The electrical cabinet is cooled by two fans in its back, one high on the one side and one low on the other. Each sits in a removable cover, and I want the same cover on both sides.

Each opening is 558 mm wide and 641.5 mm high. Measure from the opening's middle. Steel tubes behind its upper and lower edges have M5 threads at x ±200, y ±295.3. The fan's centre is 150 mm above the middle on one side and 150 mm below it on the other.

The fan is 120 mm square with a 114 mm bore, weighs 180 g and has M4 threads in its corners on a 105 mm square. It sits inside; a 126 mm filter guard sits outside, held by the same screws.

Technicians take the covers off for service. 300 a year.

A 180 g fan asks little of its cover, so a flat laser-cut sheet of DC01, 1.52 mm thick and powder coated, will do. Without folds it lies flat on the tubes.

One part serves both sides because its four screw holes are symmetrical about the middle. Turned half round, it moves the fan from 150 mm above to 150 mm below.

It measures 556 x 640.5 mm, which leaves 1 mm at each side and 0.5 mm above and below. The holes for the M5 screws are 6.5 mm, which takes up the errors of a welded frame.

The air hole is 114 mm, the fan's own bore, so the sheet does not choke it. Four 4.5 mm holes on the 105 mm square let one set of screws clamp filter, sheet and fan together.

The part in CadQuery (millimetres):

```python
"""Fan panel."""

import cadquery as cq

T = 1.52  # thickness of the sheet
CLEAR = {3: 3.4, 4: 4.5, 5: 5.5, 6: 6.6, 8: 9, 12: 13.5}  # ISO 273
SKIRT_Z, DECK_Z = 107, 750
FRAME_Z = DECK_Z - T
TUBE = 50.8
LEG_L = FRAME_Z - SKIRT_Z
LOW_Z = SKIRT_Z + TUBE / 2
HIGH_Z = FRAME_Z - TUBE / 2
PANEL_HALF = 278
PANEL_SCREW = 200
FAN = 120
FAN_Z = 150
FAN_SCREW = 52.5

panel = (
    cq.Workplane("XY", origin=(0, 0, -T))
    .rect(2 * PANEL_HALF, LEG_L - 1)
    .extrude(T)
    .edges("|Z")
    .fillet(2)
    .faces(">Z")
    .workplane(origin=(0, 0, 0))
    .rarray(2 * PANEL_SCREW, HIGH_Z - LOW_Z, 2, 2)
    .hole(CLEAR[5] + 1)
    .faces(">Z")
    .workplane(origin=(0, FAN_Z, 0))
    .rarray(2 * FAN_SCREW, 2 * FAN_SCREW, 2, 2)
    .hole(CLEAR[4])
    .faces(">Z")
    .workplane(origin=(0, FAN_Z, 0))
    .hole(FAN - 6)
)

result = panel
```
